Four steel cups on a robot arm fold up to stop it in a crash, and each needs its open end closed so that a polyurethane pad, 22 mm across and 3 mm thick, can be stuck there and pass the blow to the cup's rim. All cups have a 20 mm bore; two are 24 mm outside and two 22.5 mm, and the same piece should serve both, which makes 2,000 a year. On the 24 mm cups the drive can lean on the pad with 22 kN without a crash; in a crash the cup starts to fold at about 50 kN, and cup and cap are then thrown away together. On the 22.5 mm cups these loads are about 10 and 30 kN.

One cap fits both cups because their bores are alike. A spigot of 19.96 mm, 2.5 mm long, centres it in the 20 mm bore and gives retaining compound a surface to hold. The flange is 24 mm across and 3 mm thick, so it covers either rim and leaves 1 mm round the pad.

At 22 kN about four fifths of the load falls inside the bore. It shears the 3 mm flange at the spigot with 18,200 / (π × 20 × 3) = 97 MPa. The middle is 5.5 mm thick with the spigot; if only the rim held it, it would bend at about 240 MPa, right at the steel's yield. That is accepted, since a slight dish in the middle still leaves the pad supported and the rim loaded.

Mild steel bar is turned with the spigot outward and parted off, one short cycle for 2,000 pieces. Corners are broken by 0.3 mm.

CAD program (CadQuery, mm):

```python
"""Cup cap."""

import cadquery as cq

SLIP = 0.04

CUP_D = 24
CUP_BORE = 20
CUP_CAP_T = 3
CUP_SPIGOT = 2.5
CUP_EDGE = 0.3

cap = cq.Workplane("XY").circle(CUP_D / 2).extrude(CUP_CAP_T).edges("%CIRCLE").chamfer(CUP_EDGE)

# set in retaining compound
spigot = (
    cq.Workplane("XY")
    .circle(CUP_BORE / 2 - SLIP / 2)
    .extrude(-CUP_SPIGOT)
    .faces("<Z")
    .edges()
    .chamfer(CUP_EDGE)
)

result = cap.union(spigot)
```
